A pool robot bumps into walls with its lower corners. Design the guard that covers one such corner and hides the axle screw behind it. A dealer must be able to take it off.

Datum: x forward from the robot's middle, y outward, z up from the floor, in mm.

- Body side at y 212, front at x 184, lower edge at z 26. The guard lies in a recess from x 116 forward and up to z 70.3, with an inner corner radius of 21.6. The recess has a floor at y 203 as far as x 166; ahead of that the corner is open.
- The recess floor is 2.5 thick. It has slots 7 wide at x 133 (z 53.8 to 56.6), x 159 (z 51.8 to 54.6) and x 127 (z 32.4 to 35.2), and 3.1 holes at x 132, z 44 and x 144, z 53.
- Screw head at x 152.5, z 42: 8 across, standing up to y 206.1.
- Track and roller pass inboard of y 197; keep clear.
- Knocks: 9 kg at 0.27 m/s. Chlorinated water and sun.
- 24,000 a year.

The guard has to take knocks and still come off, which suits polypropylene: it is tough, and its hooks can bend many times. It must be a UV-stabilised grade, as plain polypropylene turns brittle in the sun. It is injection moulded with a 2.2 mm wall that wraps round the corner.

Three hooks go through the slots and catch 0.8 mm behind the recess floor. Each is 1.8 mm thick at its root and about 9.4 mm long, so snapping in strains it by 1.5 × 1.8 × 0.8 / 9.4² = 2.4%, which PP stands. Two point up and one down, so the guard cannot slide off either way.

Two tapered dowels in the round holes place the guard. Alone, they cannot keep a hard knock on the corner's front off the hooks: it carries 9 × 0.27² / 2 = 0.33 J, and the dowels take up only about 0.01 J before the guard has moved 0.6 mm and the hooks' sides meet the ends of their slots. So the guard's rear edge starts from x 116.1. With its own draft of 0.6° and the 1.5° of the recess's side, it meets that side after 0.4 mm; from x 116.6 it would do so only after 0.9 mm, too late. The recess thus takes the knock, and the hooks only hold the guard on. Three feet rest on the recess floor and keep the wall clear of the screw head.

A window over each barb lets the mould's cavity reach through and form it, so no slides are needed. Through the same window a small screwdriver can push the hook back to free the guard. A round bead follows the top edge and fades out round the inner corner.

The model, in CadQuery:

```python
"""Guard A."""

import math
import cadquery as cq

WALL = 2.5
HALF_WIDTH, HALF_LENGTH, HEM = 212, 184, 26
ARCH_Y, GUARD_X, GUARD_TOP, GUARD_R, GUARD_BEAD, LAND_Y = 197, 116, 70, 21, 3.3, 203
GUARD_HOOKS = [(133, 58, 1), (159, 56, 1), (127, 31, -1)]  # x, z, and which way the barb points
GUARD_WINDOWS = [(8, 4), (7, 7), (12, 4)]  # width and height, over each barb
GUARD_FEET, GUARD_DOWELS, GUARD_CATCH = [(122, 46), (146, 63), (155, 32)], [(132, 44), (144, 53)], 0.8


def outline(workplane, points, by=0):
    """A closed outline of corners (u, v, radius), the first one sharp. A clockwise outline can be grown by some amount."""
    ends = []
    for a, b, c in zip([points[-1], *points], points, [*points[1:], points[0]]):
        corner = cq.Vector(b[0], b[1])
        p = (corner - cq.Vector(a[0], a[1])).normalized()
        q = (cq.Vector(c[0], c[1]) - corner).normalized()
        turn = p.getAngle(q)
        corner = corner + cq.Vector(-p.y - q.y, p.x + q.x) * (by / (1 + p.dot(q)))
        r = b[2] and b[2] + by
        t = r * math.tan(turn / 2)
        middle = corner + (q - p).normalized() * (r / math.cos(turn / 2) - r)
        ends.append((corner - p * t, middle, corner + q * t, r))
    workplane = workplane.moveTo(ends[0][0].x, ends[0][0].y)
    for start, middle, end, r in ends[1:]:
        workplane = workplane.lineTo(start.x, start.y)
        if r:
            workplane = workplane.threePointArc((middle.x, middle.y), (end.x, end.y))
    return workplane.close()


def polar(r, degrees, u=0, v=0):
    return u + r * math.cos(math.radians(degrees)), v + r * math.sin(math.radians(degrees))


GUARD_PLAN = [(100, 180, 0), (100, HALF_WIDTH, 0), (168, HALF_WIDTH, 45), (HALF_LENGTH - 1, 206.5, 5), (HALF_LENGTH, 180, 0)]


def guard_bead():
    """The round bead along the guard's top. It runs out into the face round the inner corner."""
    drop, sunk = 2, 0.4
    x, z = GUARD_X + 0.1 + GUARD_R, GUARD_TOP - GUARD_R
    stations = []  # middle, outward, along
    for k, down in enumerate((4, 2.4, 1.2, 0.6, sunk, sunk)):
        px, pz = polar(GUARD_R - drop, 180 - 18 * k, x, z)
        ox, oz = polar(1, 180 - 18 * k)
        ax, az = polar(1, 90 - 18 * k)
        stations.append((cq.Vector(px, HALF_WIDTH - down, pz), cq.Vector(ox, 0, oz), cq.Vector(ax, 0, az)))

    wire = outline(cq.Workplane("XY", origin=(0, 0, GUARD_TOP - drop)), GUARD_PLAN, -sunk).val()
    plan = cq.Face.makeFromWires(wire).outerWire()
    along = []
    for k in range(90):
        point, tangent = plan.positionAt(k / 90), plan.tangentAt(k / 90)
        if point.x > x + 4 and point.y > ARCH_Y - 4:
            along.append((point, cq.Vector(0, 0, 1), tangent if tangent.x > tangent.y else tangent * -1))
    stations += sorted(along, key=lambda s: s[0].x - s[0].y)
    return cq.Solid.makeLoft([cq.Workplane(cq.Plane(*station)).circle(GUARD_BEAD).val() for station in stations])


def make_front_left_guard():
    """Also the rear right one. Each hook has a window over its barb. Two dowels place it in the holes of the recess floor."""
    x0, t = GUARD_X + 0.1, 2.2  # in a knock this edge meets the recess's side before the hooks meet their slots' ends
    side = [(HEM, x0, 0), (GUARD_TOP, x0, GUARD_R), (GUARD_TOP, 192, 0), (60, 191, 10), (HEM, 169, 32)]  # z, x, radius

    guard = outline(cq.Workplane("XY"), GUARD_PLAN).extrude(90)
    guard = guard.union(cq.Workplane(obj=guard_bead()))
    guard = guard.cut(outline(cq.Workplane("XY", origin=(0, 0, -1)), GUARD_PLAN, -t).extrude(92))
    guard = guard.intersect(
        outline(cq.Workplane("ZX", origin=(0, ARCH_Y + 0.5, 0)), side).extrude(230 - ARCH_Y - 0.5, taper=0.6)
    )

    for (x, z, way), (wide, high) in zip(GUARD_HOOKS, GUARD_WINDOWS):
        window = cq.Sketch().rect(high, wide).vertices().fillet(0.6)
        guard = guard.cut(
            cq.Workplane("ZX", origin=(x, 207, z + way * (high / 2 - 2))).placeSketch(window).extrude(13, taper=-0.7)
        )
        back, face, y = z - way * 3.15, z - way * 1.55, LAND_Y - WALL - 0.1
        barb = face + way * (GUARD_CATCH + 0.1)
        profile = [
            (HALF_WIDTH - 1, back - way * 0.3),
            (y - 3, back),
            (y - 3, face - way * 0.4),
            (y - 0.6, barb),
            (y, barb),
            (y, face),
            (HALF_WIDTH - 1, face - way * 0.12),
        ]
        hook = cq.Workplane("YZ", origin=(x, 0, 0)).polyline(profile).close().extrude(4, both=True)
        hook = hook.intersect(
            cq.Workplane("XZ", origin=(x, HALF_WIDTH, z)).rect(6, 12).extrude(HALF_WIDTH - y + 4, taper=0.6)
        )
        guard = guard.union(hook)

    # feet on the recess floor
    guard = guard.union(
        cq.Workplane("XZ", origin=(0, HALF_WIDTH - 1, 0))
        .pushPoints(GUARD_FEET)
        .circle(1.5)
        .extrude(HALF_WIDTH - 1 - LAND_Y, taper=1)
    )
    for x, z in GUARD_DOWELS:
        guard = guard.union(
            cq.Workplane("XY", origin=(x, 0, z))
            .polyline([(0, HALF_WIDTH - 1), (1.55, HALF_WIDTH - 1), (1.42, LAND_Y - 4), (0.9, LAND_Y - 5), (0, LAND_Y - 5)])
            .close()
            .revolve(360, (0, 0, 0), (0, 1, 0))
        )
    return guard


result = make_front_left_guard()
```
